- Contact on top of a rail-hung wagon. When the wagon parks, it touches a fixed shoe and takes the charging current, 8 A at 24 V.
- Seat: the top of an insulating block with two M5 threads, 10 mm before and behind the datum. The block ends 22 mm ahead of the datum.
- Shoe: a flat bronze face 23 mm above the seat. Parked, it covers everything from 28 mm ahead of the datum onwards.
- The wagon rolls in at up to 250 mm/s. The shoe's entry edge is bent up to 35 mm above the seat.
- The other pole is 56 mm to the side, centre to centre.
- A ring terminal goes under one screw.
- Dust and ammonia; the contact should wipe itself clean at each of several parkings a day.
- 400 a year.

The contact has to be spring and conductor at once, which is what phosphor bronze is for. A strip 16 wide and 0.8 thick carries 8 A at 0.6 A/mm², so heat is no issue.

It lies flat on the block, held by two screws, and rises from the block's edge at 30 degrees for 60 mm. Its crest stands 30 mm above the seat: under the shoe's 35 mm entry edge, but about 7 mm above its flat. Parking therefore presses the crest down 7 mm. A strip of this size, 52 mm out from its root, pushes back with about 1.4 N/mm, so the contact force is 10 N. The bending stress is 10 × 52/1.7 = 305 MPa, which hard-rolled bronze takes again and again.

As it is pressed, the crest slides along the shoe and wipes off dust. Beyond the crest the end turns down, so it can't catch on the shoe's edge when the wagon rolls in. The bends have a 4 mm inside radius, five thicknesses, so the hard strip doesn't crack.

The model, in build123d:

```python
"""Charging leaf."""

from build123d import *

BEND = 1.25  # inside radius, in thicknesses
CLEAR = {3: 3.4, 4: 4.5, 5: 5.5, 6: 6.6, 8: 9, 10: 11, 12: 13}
HOLDER = (80, 44, 20)
LEAF_W = 16
LEAF_T = 0.8
LEAF_RAMP = 60
LEAF_RISE = 30


def pattern(x_step, y_step, columns, rows):
    return [Pos((i - (columns - 1) / 2) * x_step, (k - (rows - 1) / 2) * y_step) for i in range(columns) for k in range(rows)]


LEAF_HOLES = pattern(0, 20, 1, 2)


def bent_section(plane, t, *path, bend=BEND):
    """Section of a folded sheet: one face follows the path, and the metal lies on its left."""
    near = [Vector(p) for p in path]
    ways = [(b - a).normalized() for a, b in zip(near, near[1:])]
    lefts = [Vector(-way.Y, way.X) for way in (ways[0], *ways, ways[-1])]
    far = [p + (a + b) * (t / (1 + a.dot(b))) for p, a, b in zip(near, lefts, lefts[1:])]
    with BuildSketch(plane) as section:
        Polygon(*near, *reversed(far), align=None)
        for k in range(1, len(near) - 1):
            outside, inside = (near, far) if ways[k - 1].cross(ways[k]).Z > 0 else (far, near)
            fillet(section.vertices().sort_by_distance(inside[k])[0], bend * t)
            fillet(section.vertices().sort_by_distance(outside[k])[0], bend * t + t)
    return section.sketch


def contact_strip(t, *path, bend):
    with BuildPart() as strip:
        extrude(bent_section(Plane.YZ, t, (-18, 0), *path, bend=bend), amount=LEAF_W / 2, both=True)
        with Locations(*LEAF_HOLES):
            Hole(CLEAR[5] / 2, 4)
    return strip.part


heel = Vector(HOLDER[1] / 2, 0)
crest = heel + Vector(LEAF_RAMP, 0).rotate(Axis.Z, LEAF_RISE)

result = contact_strip(LEAF_T, heel, crest, crest + Vector(12, -7), bend=5)
```
